Front half of the body of a palm-sized toy robot posed by hand. Datum: midway between the hip balls; x sideways, y back, z up, in mm.
- Back half: meets at y = 0. Three 2 × 6 thread-forming screws come from behind at (x, z) = (±8.2, 26) and (0, 3), heads seated at y = 2, through sockets 4 wide and 0.8 deep.
- Shoulder balls, 8 mm, at (±14.9, 0, 20.4); their 4.6 rods point outward and swing 30°.
- Hip balls, 8 mm, at (±11.4, 0, 0); their 4 mm stems hang down and swing 90° forward, 10° sideways.
- Behind each ball a soft cup, 5.8 square, 2.8 to 6.2 from its centre: inward at the shoulders, upward and 25° inward at the hips. Cups stay put while the body is open.
- Neck post: 5 mm stem, flange 7 × 7 × 2 centred at z = 26.9; no rocking.
- 70 N pull on any limb.
- The body supplies much of the toy's weight and is the side that buyers see first.
- 200,000 a year.

The weight and the rigid ball seats both point to zinc, and the volume to die casting. The half pulls straight forward from the seam with 2° of draft on its bosses, and the studs on its front lean forward so that the die lets go. Walls are about 0.8 mm at the belly, 0.9 at the pelvis and 1.2 at the breastplate, and up to 2.2 where the shield plates lie on it.

Each ball gets an 8.2 mm half seat. At the shoulder a 30° cone opens outward for the rod and leaves a throat of about 7.4 mm, which holds the 8 mm ball. At the hip a slot runs from below to the front.

Ribs of 0.8 mm form the cup pockets. They are 5.4 mm wide, so they grip each cup by 0.2 mm a side, and a tongue behind each cup reaches 2.6 mm past the seam. Cups and balls therefore stay in place until the back is on.

The neck channel is 0.08 mm smaller than stem and flange, so the screws clamp the post. The three bosses end in 3.8 mm spigots that locate the back half, with 1.8 mm pilots cored for the screws.

CAD program (FreeCAD, mm):

```python
"""Torso front."""

import math

import FreeCAD as App
import Part
from FreeCAD import Vector

SIDES = 1, -1  # the robot's own sides, along x
DRAFT, DIE_DRAFT, PIN_DRAFT = 1, 2, 0.6  # plastic, zinc, long bosses and pegs
PLAY = 0.1  # a side, on seats and pilots
HIP_X = 11.4
SHOULDER_X, SHOULDER_Z = 14.9, 20.4  # from the middle of the hips
BALL = 8
STEM = 4
NECK_STEM = 5
CUP_W = 5.8
CUP_MOUTH = 2.8
CUP_BACK = 6.2
CUP_GRIP, BACKSTOP = 0.2, (4.2, 2.6)  # one shell grips the cup so much a side and backs it past the seam, so that cup and ball stay put while it is open
DIE_RIB = 0.8
SHELL_SCREW = (2, 6)
ZINC_PILOT = 0.9  # of the screw's diameter
BOSS = 4.2
SPIGOT = 0.8
CHEST = (16.6, 16.7, 5.4, (2.2, 2), (14, 2.8, 2.2), (13, 2.3, 1))
CHEST_Z, CHEST_TOP, ZINC_WALL = 14.3, 30.5, 0.9  # flat top and wall
BELLY_STEP, BREAST_R, BREAST_LOW = 0.4, 34, 11.4
PELVIS, PELVIS_Z = (13.5, 6.2, 0.6, (3.5, 2.4), (9.8, 2.3, 1.2), (8.5, 2.2, 0)), 1.5
LOBES = ((12.4, 1, 6.8), (10.6, -0.3, 5.7))  # x, z, radius: outside the hip's slot, and the lip inside it
COLLAR_D, COLLAR_X, SHOULDER_SWING = 11.2, 18.1, 30
SHIELD = (((6.3, 33), (4.9, 24), (3, 18.8)), ((4.7, 32.4), (3.7, 24.6), (2.3, 20.2)))  # x, z of the two plates
SHIELD_STEP, SHIELD_BEVEL = 0.5, 0.4
VENT, VENT_BARS = ((3.7, 32), (1.6, 21.2)), (29.2, 28.2, 27, 25.7, 24.3, 22.8)
CHEST_STUD = ((12, 23.7), ((6, 0.6), (2, 1.1)))  # x, z, then radius and height of each dome
BELLY_STUD = ((9.3, 9), ((5, 1), (3.2, 1.7), (1.6, 2.3)))
TORSO_SCREWS = ((8.2, 26), (-8.2, 26), (0, 3))
HIP_PITCH, HIP_LEAN, HIP_CUP_TILT = 92, 10, 25  # swing of the leg in its slot
FLANGE, FLANGE_Z, FLANGE_R = (7, 7, 2), 26.9, 0.4
NECK_GRIP = 0.08  # stem and flange are so much larger than their seat, which the torso's screws draw shut
ROD = 4.6

ORIGIN, X, Y, Z = Vector(0, 0, 0), Vector(1, 0, 0), Vector(0, 1, 0), Vector(0, 0, 1)


def tan(angle):
    return math.tan(math.radians(angle))


def sin(angle):
    return math.sin(math.radians(angle))


def cos(angle):
    return math.cos(math.radians(angle))


def superellipse(angle, full):
    """The point at that angle on a unit curve between a circle (full = 2) and a square."""
    reach = (abs(cos(angle)) ** full + abs(sin(angle)) ** full) ** (-1 / full)
    return reach * cos(angle), reach * sin(angle)


def bulb(form, grow=0, z=0):
    """A rounded body lofted from side to side, larger all round by grow, with its middle at height z."""
    wide, high, rise, (full, plan), front, back = form
    sections = []
    for step in range(-7, 8):
        size, along = superellipse(11 * step, full)
        points = []
        for angle in range(-45, 315, 15):
            deep, side, lift = front if 90 <= angle <= 270 else back
            out, up = superellipse(angle, side)
            y = out * (deep + grow) * (1 - abs(along) ** plan) ** (1 / plan)
            points.append(Vector(along * (wide + grow), y, z + rise * along**2 + size * (up * (high + grow) + lift * abs(out) ** 3)))
        curve = Part.BSplineCurve()
        curve.interpolate(Points=points, PeriodicFlag=True, Parameters=[float(i) for i in range(len(points) + 1)])
        sections.append(Part.Wire([curve.toShape()]))
    return Part.makeLoft(sections, True, False, False, 8)


def cone(at, way, d, length, draft=DRAFT):
    """A round boss or pin, d across at the point and opening along the way."""
    return Part.makeCone(d / 2, d / 2 + length * tan(draft), length, Vector(*at), Vector(*way))


def rib(x, z, wide, high, tip, root, draft=DRAFT):
    """A drafted block along y: wide by high at y = tip, and thicker at y = root."""
    more, length = abs(root - tip) * tan(draft), abs(root - tip)
    w, h = wide / 2, high / 2
    wedge = Part.makeWedge(-w, 0, -h, -h - more, -w - more, w, length, h, h + more, w + more)
    if root < tip:
        wedge.rotate(ORIGIN, X, 180)
    wedge.translate(Vector(x, tip, z))
    return wedge


def rounded(points, radii):
    """A closed line with a radius at each corner; 0 keeps the corner sharp."""
    arcs, ends = [], []
    for i, (p, r) in enumerate(zip(points, radii)):
        if r == 0:
            arcs.append(None)
            ends.append((p, p))
            continue
        u = (points[i - 1] - p).normalize()
        v = (points[(i + 1) % len(points)] - p).normalize()
        half = u.getAngle(v) / 2
        start, end = p + u * (r / math.tan(half)), p + v * (r / math.tan(half))
        middle = p + (u + v).normalize() * (r / math.sin(half) - r)
        arcs.append(Part.Arc(start, middle, end).toShape())
        ends.append((start, end))
    edges = []
    for i, arc in enumerate(arcs):
        if arc:
            edges.append(arc)
        edges.append(Part.makeLine(ends[i][1], ends[(i + 1) % len(ends)][0]))
    return Part.Wire(edges)


def prism(half, start, end):
    """A symmetric outline, given by its half in x and z, carried along y from start to end."""
    outline = [(x, z) for x, z in half[::-1]] + [(-x, z) for x, z in half]
    wire = rounded([Vector(x, start, z) for x, z in outline], [0.6] * len(outline))
    return Part.Face(wire).extrude(Vector(0, end - start, 0))


def turned(profile):
    """A body of revolution about z from a closed line of (radius, z)."""
    points = [Vector(r, 0, z) for r, z in profile]
    return Part.Face(Part.makePolygon(points + points[:1])).revolve(ORIGIN, Z, 360)


def half_space():
    """All that lies behind the seam."""
    return Part.makeBox(120, 60, 120, Vector(-60, 0, -60))


def swing_slot(pitch, lean, ball, stem):
    """Room for a stem that hangs from a ball at the origin and swings forward and sideways."""
    reach, r = 9, stem / 2 + PLAY
    points = [
        Vector(-reach, y, z)
        for y, z in (
            (1, 0),
            (-r * cos(pitch), r * sin(pitch)),
            (-(r * cos(pitch) + reach * sin(pitch)), r * sin(pitch) - reach * cos(pitch)),
            (-reach, -reach),
            (1, -reach),
        )
    ]
    swing = Part.Face(Part.makePolygon(points + points[:1])).extrude(Vector(2 * reach, 0, 0))
    wide = r / cos(lean) + 0.41 * ball * tan(lean)
    sections = []
    for y, less in ((0, 0), (-reach, reach * tan(DRAFT))):
        w, top, low = wide + 0.15 - less, r + 0.1 - less, r + 0.1 - 2 * reach + less
        corners = [Vector(w, y, top), Vector(-w, y, top), Vector(-w, y, low), Vector(w, y, low)]
        sections.append(rounded(corners, [wide - 0.2 - less] * 4))
    return swing.common(Part.makeLoft(sections, True, True))


def cradle(wide, thick, draft):
    """Ribs that carry a friction cup above a ball at the origin, in a pocket of that width."""
    ribs = [rib(0, CUP_BACK + thick / 2, wide + 2 * thick - 0.2, thick, 0, -28, draft / 2)]
    for x in (-wide / 2 - thick / 2 + 0.1, 0, wide / 2 + thick / 2 - 0.1):
        ribs.append(rib(x, CUP_BACK / 2 - 0.5, thick, CUP_BACK + 1.8, 0, -28, draft / 2))
    return ribs


def cup_pocket(wide):
    low = CUP_MOUTH - 2 * PLAY
    return rib(0, (low + CUP_BACK) / 2, wide, CUP_BACK - low, -CUP_W / 2, CUP_W)


def ball_seat(ball):
    return Part.makeSphere(ball / 2 + PLAY).rotated(ORIGIN, Z, 45)


GRIPPED = CUP_W - 2 * CUP_GRIP  # width of a cup's pocket in the shell that holds it


def pilot(at, way, screw, size):
    """The cored hole of a thread-forming screw, with its lead-in."""
    r, depth = size * screw[0] / 2, screw[1]
    hole = turned(((0, -0.5), (r + 0.25, -0.5), (r + 0.25, 0), (r + 0.02, 0.4), (r + 0.02 - (depth - 0.4) * tan(PIN_DRAFT), depth), (0, depth)))
    return placed(hole, App.Placement(Vector(*at), App.Rotation(Z, Vector(*way))))


def placed(shape, place):
    return shape.transformed(place.toMatrix())


def socket_places():
    """Each ball seat of the torso, with its friction cup along +z."""
    shoulders = [App.Placement(Vector(side * SHOULDER_X, 0, SHOULDER_Z), App.Rotation(Y, -side * 90)) for side in SIDES]
    return shoulders + [App.Placement(Vector(side * HIP_X, 0, 0), App.Rotation(Y, -side * HIP_CUP_TILT)) for side in SIDES]


def chest(grow=0):
    return bulb(CHEST, grow, CHEST_Z)


def collar(side):
    x, r = COLLAR_X, COLLAR_D / 2
    points = [Vector(12, 0, 0), Vector(x + 0.25, 0, 0), Vector(x + 0.25, 2, 0), Vector(x - 0.1, r, 0), Vector(12, r + 0.9, 0)]
    ring = Part.Face(rounded(points, (0, 0, 0, 1, 0))).revolve(ORIGIN, X, 360)
    return placed(ring, App.Placement(Vector(0, 0, SHOULDER_Z), App.Rotation(X, 45) * App.Rotation(Z, 90 - side * 90)))


def lobes(hand):
    """The round end of the pelvis that holds a hip ball."""
    turn = App.Rotation(Y, -hand * 45) * App.Rotation(Z, 90)
    return [placed(Part.makeSphere(r), App.Placement(Vector(hand * x, 0, z), turn)) for x, z, r in LOBES]


def stud(body, form, hand):
    """Domes stacked on the body's front."""
    (x, z), domes = form
    inside = Part.makeLine(Vector(hand * x, -30, z), Vector(hand * x, 0, z)).common(body)
    foot = min((v.Point for v in inside.Vertexes), key=lambda p: p.y)
    face = min(body.Faces, key=lambda f: f.distToShape(Part.Vertex(foot))[0])
    normal = face.normalAt(*face.Surface.parameter(foot))
    if normal.y > 0:
        normal = normal * -1
    way = (normal + Vector(0, -0.5, 0)).normalize()  # leans forward so that the die lets go
    return [Part.makeSphere(r, foot + way * (high - r), way, 20, 90, 360) for r, high in domes]


def below_top(body, depth=0):
    """What lies under the torso's drafted top, or so deep under it."""
    above = Part.makeBox(80, 80, 20, Vector(-40, -40, -depth))
    above.rotate(ORIGIN, X, DIE_DRAFT)
    above.translate(Vector(0, 0, CHEST_TOP))
    return body.cut(above)


def shield_plate(outline, proud):
    plate = chest(proud).common(prism(outline, 1, -18))
    plate = plate.cut(Part.makeBox(80, 80, 20, Vector(-40, -40, CHEST_TOP + 0.1))).Solids[0]
    face = max((f for f in plate.Faces if isinstance(f.Surface, Part.BSplineSurface)), key=lambda f: f.Area)
    return plate.makeChamfer(SHIELD_BEVEL, [e for e in face.Edges if e.CenterOfMass.z < CHEST_TOP])


def torso_skin():
    skin = chest(-BELLY_STEP)
    skin = skin.fuse(chest().common(cone((0, -20, BREAST_LOW + BREAST_R), (0, 1, 0), 2 * BREAST_R - 0.4, 24)))  # breastplate
    for level, plate in enumerate(SHIELD, 1):
        skin = skin.fuse(shield_plate(plate, level * SHIELD_STEP))
    vent = prism(VENT, -3, -18)
    skin = skin.cut(vent.cut(chest(SHIELD_STEP + 0.1)))
    bar_room = vent.common(chest(2 * SHIELD_STEP - 0.1))
    for z in VENT_BARS:
        skin = skin.fuse(bar_room.common(rib(0, z, 10, 0.45, -18, 0, DRAFT / 2)))
    for hand in SIDES:
        for dome in stud(chest(), CHEST_STUD, hand) + stud(chest(-BELLY_STEP), BELLY_STUD, hand):
            skin = skin.fuse(dome)
    skin = skin.fuse(bulb(PELVIS, 0, PELVIS_Z))
    for hand in SIDES:
        skin = skin.fuse(collar(hand))
        for lobe in lobes(hand):
            skin = skin.fuse(lobe)
    return below_top(skin)


def torso_room():
    room = chest(-ZINC_WALL - (BELLY_STEP - 0.1))
    between_hips = rib(0, 0, 2 * (HIP_X - BALL / 2 - PLAY - ZINC_WALL - 12 * tan(DIE_DRAFT)), 20, -12, 1, DIE_DRAFT)
    room = room.fuse(bulb(PELVIS, -ZINC_WALL, PELVIS_Z).common(between_hips))
    return below_top(room, ZINC_WALL)


def torso_fittings():
    ribs = []
    for place in socket_places():
        ribs += [placed(part, place) for part in cradle(GRIPPED, DIE_RIB, DIE_DRAFT)]
    for hand in SIDES:  # flank that holds the shoulder ball
        ribs.append(rib(hand * (SHOULDER_X + 1), SHOULDER_Z, 4, 13, 0, -14, DIE_DRAFT))
        ribs.append(rib(hand * (TORSO_SCREWS[0][0] + 0.7), TORSO_SCREWS[0][1] - BOSS / 2, 1.8, 1.4, 0, -14, DIE_DRAFT))  # ties the boss to the cradle
    ribs.append(rib(0, FLANGE_Z + 1.5, FLANGE[0] + 2, FLANGE[2] + 5, 0, -14, DIE_DRAFT))  # holds the neck post
    fittings = ribs[0].multiFuse(ribs[1:]).removeSplitter()
    fittings = fittings.cut(flange_wedge(14, -NECK_GRIP, 1))
    for x, z in TORSO_SCREWS:
        fittings = fittings.fuse(cone((x, 0, z), (0, -1, 0), BOSS, 16, DIE_DRAFT))
    return fittings


def flange_wedge(length, grow=0, past=0):
    """One half of the neck post's flange, or of its channel: both taper alike from the seam."""
    less = 2 * length * tan(DRAFT) - grow
    return rib(0, FLANGE_Z, FLANGE[0] - less, FLANGE[2] - less, -length, past)


def neck_hole():
    r, low = (NECK_STEM - NECK_GRIP) / 2, FLANGE_Z + FLANGE[2] / 2
    bore = ((0, low - 0.2), (r + FLANGE_R + 0.2, low - 0.2), (r, low + FLANGE_R), (r, CHEST_TOP - 0.4), (r + 0.3, CHEST_TOP + 0.2), (0, CHEST_TOP + 0.2))
    return turned(bore).rotated(ORIGIN, Z, 90)


def torso_sockets():
    """Seats and openings for the five limbs."""
    r = (ROD + PLAY) / 2  # the rod stops on this cone
    mouth = r / cos(SHOULDER_SWING)
    flare = Part.makeCone(mouth + 5 * tan(SHOULDER_SWING), mouth, 5, Vector(0, 0, -5)).rotated(ORIGIN, Z, 45)
    sockets = [placed(cut, place) for place in socket_places() for cut in (ball_seat(BALL), cup_pocket(GRIPPED))]
    sockets += [placed(flare, place) for place in socket_places()[:2]]
    sockets += [swing_slot(HIP_PITCH, HIP_LEAN, BALL, STEM).translated(Vector(hand * HIP_X, 0, 0)) for hand in SIDES]
    return sockets + [neck_hole()]


def torso_shell():
    room = torso_room().cut(half_space()).cut(torso_fittings())
    shell = torso_skin().cut(half_space()).cut(room)
    wide, high = BACKSTOP
    for place in socket_places():  # the front backs the whole of each cup
        shell = shell.fuse(placed(rib(0, CUP_BACK + DIE_RIB / 2 - PLAY, wide, DIE_RIB, high, -0.5), place))
    for cut in torso_sockets():
        shell = shell.cut(cut)
    return shell


casting = torso_shell()
for x, z in TORSO_SCREWS:
    casting = casting.fuse(cone((x, SPIGOT, z), (0, -1, 0), BOSS - 0.4, 2, DIE_DRAFT))
    casting = casting.cut(pilot((x, SPIGOT, z), (0, -1, 0), SHELL_SCREW, ZINC_PILOT))

result = casting.removeSplitter()
Part.show(result)
```
